Two main beams run lengthwise under the deck of a transfer cart that carries 5 t. Each beam consists of two equal members side by side. Design one member.

Requirements, measured from the cart's centre and the deck's underside:
- The inner member's inner face lies 725 mm from the centre line. Five cross members, 160 mm deep, butt against it.
- The two members together may take 160 mm of width; lifting gear fills the space outside them.
- Depth up to 300 mm, as the wheel units swing underneath.
- Length up to 3,150 mm, because the deck's corners are cut off.
- The wheel rows stand 1,100 mm each way from mid-length. Worst case: the 5 t rest at mid-length with their centre 200 mm to one side, so the nearer beam carries 30.7 kN there.
- Wheel loads come in from the inner side only, so the finished beam must resist twisting.
- Sag under 2 mm.
- Quantity: 240 a year.

Resistance to twist calls for a closed section, and two open members can form one. I choose a 200 mm channel with 70 mm flanges and 7 mm walls, in S235. Two of them, toe to toe, make a box 140 mm wide, and their flat backs give the cross members and the lifting gear a plain face to meet.

At mid-length the nearer beam sees 15.4 kN × 1.1 m = 16.9 kN m, so one channel takes 8.4. Its section modulus is about 129 cm³, which gives 65 MPa. The beam sags about 1.3 mm.

The length is 3,000 mm. That carries the deck 400 mm past each wheel row and ends clear of the cut corners. The channel is only sawn square, without holes or notches, so it has no hand: inner and outer, left and right are the same piece.

The part in CadQuery (millimetres):

```python
"""Long channel."""

import cadquery as cq

BEAM_H, BEAM_FLANGE, BEAM_T, BEAM_L = 200, 70, 7, 3000  # two channels toe to toe make a long beam


def channel_section(height, flange, wall):
    """Across x, with its back on z = 0 and its flanges toward +z."""
    return cq.Workplane("YZ").polyline(
        [
            (-height / 2, 0),
            (height / 2, 0),
            (height / 2, flange),
            (height / 2 - wall, flange),
            (height / 2 - wall, wall),
            (-height / 2 + wall, wall),
            (-height / 2 + wall, flange),
            (-height / 2, flange),
        ]
    ).close()


channel = channel_section(BEAM_H, BEAM_FLANGE, BEAM_T).extrude(BEAM_L / 2, both=True)

result = channel
```
